The outer wheel bearings of a rail cart need a lid that can be greased through.
- The housing ends in a flat boss, 110 mm across, with a recess 90 mm in diameter and 8 deep. The lid closes it for good, with no screws.
- A flush grease nipple, M10 × 1 with 7 mm of thread, sits on the axis and is reached from the side of the cart.
- The shaft turns behind it and must not be touched: stay inside the recess's depth.
- It sees dust, scale and knocks from a grease gun.
- Quantity: 240 a year.

A press fit answers the wish for no screws. The spigot is 90.09 mm in a 90 mm recess and 7 mm long, so it stops 1 mm short of the recess's floor. A 1 mm chamfer starts it square.

The visible disc is 105 mm across and 5 thick. It sits on the boss, sets the depth, and stays within the boss's 110 mm edge. Its outer rim is chamfered too.

Disc and spigot together are 12 mm thick in the middle, so the nipple's 7 mm of thread is fully held and doesn't reach the shaft side.

All of it is round, so it is turned and tapped from S235 bar, parted off and painted. A pressed sheet lid would need a tool, and a separate nut for the nipple.

CAD program (FreeCAD, mm):

```python
"""Hub cap."""

import FreeCAD as App
import Part
from FreeCAD import Vector

LEAD_IN = 1
CAP_PRESS = 0.09
DRIVE_SEAL = (75, 90, 8)
CAP_D, CAP_T, CAP_SPIGOT, GREASE_D = 105, 5, 7, 10  # grease point M10 x 1


def rims(shape, *places):
    """The round edges of the given diameters at the given heights."""
    circles = [e for e in shape.Edges if isinstance(e.Curve, Part.Circle)]
    return [e for e in circles if any(abs(2 * e.Curve.Radius - d) < 0.2 and abs(e.Curve.Center.z - z) < 0.01 for d, z in places)]


cap = Part.makeCylinder(CAP_D / 2, CAP_T)
spigot = Part.makeCylinder((DRIVE_SEAL[1] + CAP_PRESS) / 2, CAP_SPIGOT, Vector(0, 0, -CAP_SPIGOT))
cap = cap.fuse(spigot).removeSplitter()
cap = cap.makeChamfer(LEAD_IN, rims(cap, (CAP_D, CAP_T), (DRIVE_SEAL[1], -CAP_SPIGOT)))
cap = cap.cut(Part.makeCylinder(GREASE_D / 2, CAP_T + CAP_SPIGOT + 2, Vector(0, 0, -CAP_SPIGOT - 1)))

result = cap
Part.show(result)
```
